In a door cylinder this shaft lets a turn knob drive the locking cam alone, lets the key drive it through a small coupling, and frees itself from that coupling when the knob is pulled, in case a wrong key sits outside. Z runs from the middle of the cam's slot toward the room: the key plug ends at 0.7, the housing's 13 mm bore narrows to 8 mm at 22 and ends at 35, the cam ends at 4.8 and has a 13.15 mm hole with flats 11.2 apart across Y, and a return spring (12.2 mm outside, 10.6 inside, 13 long as fitted) bears on the bore's shoulder. With a key in, the coupling reaches Z = 2.7, a 7 mm round with a 2.2 mm lug out to radius 5.35 on the -X side, pushed back by a 5 mm spring 9.8 mm long; a 2.5 mm detent ball meets the +X side at Z = 28, and the knob's socket, 8.5 mm round with a flat 3.2 from the axis on +X, starts at 38 and is 8 deep. Torque is up to 1.5 Nm; 30,000 a year.

Nearly everything here is round and stepped, so the spindle is turned from brass C360 bar; flats, notch and groove are milled, and it is nickel plated.

The head is 12.95 mm round with flats 11 mm apart, from Z 0.7 to 9, where the return spring bears. The 10 mm shank inside that spring stops 2.4 mm short of the bore's shoulder, and that sets the pull. The coupling's lug stands 2 mm deep in the notch, so the pull clears it by 0.4 mm, while 1.7 mm of the head still drives the cam.

The notch is 3 mm wide and on one side only, so the coupling engages in a single position. Behind it are a 7.5 mm socket for the coupling's round and a 5.2 mm pocket for its spring.

The 7.95 mm stem has a V-shaped groove for the ball, lengthened by 2.4 mm so that the ball stays in it during the pull. A flat 3 mm from the axis takes the knob.

CAD program (CadQuery, mm):

```python
"""Spindle. Its spring holds it against the plug. If its notch stands askew of the coupling, it yields, and drops on as the key turns;
pulled by the thumbturn, it leaves the coupling, so that a wrong key shuts nobody in."""

from math import radians, tan
import cadquery as cq

INNER_L = 35
PLUG_D = 12.95
LEAD_IN = 0.3
PLUG_END = 0.7
NOSE_D = 11
SOCKET_D = 7.5
SOCKET_Z = 3.2
NOTCH = 3
NOTCH_Z = 2.9
HEAD_Z = 9
SHANK_D = 10
STEM_D = 7.95
SHOULDER_Z = 22
PULL = 2.4
POCKET_D = 5.2
POCKET_Z = 12.5
DETENT_Z = 28
DETENT_D = 2
KNOB_Z, STUB_L, FLAT_X = INNER_L + 3, 7.5, 3
LOW = (True, True, False)


def drive(play=0):
    """The flatted round that the spindle's head shares with the cam; the plug's nose turns freely in it."""
    return cq.Sketch().circle((PLUG_D + play) / 2).rect(2 * PLUG_D, NOSE_D + play, mode="i").clean()


def revolved(corners):
    """A round piece about Z, from its (radius, z) corners."""
    return cq.Workplane("XZ").polyline(corners).close().revolve(360, (0, 0, 0), (0, 1, 0))


def drilled(d, depth):
    """The room that a twist drill leaves, from Z = 0 downward."""
    return revolved([(0, 0), (0, -depth - d / 2 / tan(radians(59))), (d / 2, -depth), (d / 2, 0)])


r, stem, stop, end = PLUG_D / 2, STEM_D / 2, SHOULDER_Z - PULL, KNOB_Z + STUB_L
spindle = revolved([(0, PLUG_END), (r, PLUG_END), (r, HEAD_Z - LEAD_IN), (r - LEAD_IN, HEAD_Z), (SHANK_D / 2, HEAD_Z), (SHANK_D / 2, stop),
                    (stem, stop), (stem, end - LEAD_IN), (stem - LEAD_IN, end), (0, end)])
spindle = spindle.intersect(cq.Workplane("XY").placeSketch(drive()).extrude(end))

# notch and socket for the coupling, pocket for its spring
notch = cq.Workplane("XY", origin=(-PLUG_D / 2, 0, PLUG_END)).box(PLUG_D, NOTCH, NOTCH_Z - PLUG_END, centered=LOW)
socket = cq.Workplane("XY").circle(SOCKET_D / 2).extrude(SOCKET_Z)
pocket = drilled(POCKET_D, POCKET_Z).rotate((0, 0, 0), (1, 0, 0), 180)
spindle = spindle.cut(notch).cut(socket).cut(pocket)

# flat that the thumbturn drives
flat = cq.Workplane("XY", origin=(FLAT_X + 1, 0, KNOB_Z)).box(2, STEM_D, STUB_L, centered=LOW)
spindle = spindle.cut(flat)

# groove for the ball
groove = (
    cq.Workplane("ZY", origin=(stem, 0, DETENT_Z - PULL / 2))
    .slot2D(PULL + DETENT_D, DETENT_D)
    .extrude(DETENT_D / 2 - 0.01, taper=45)
)
result = spindle.cut(groove)
```
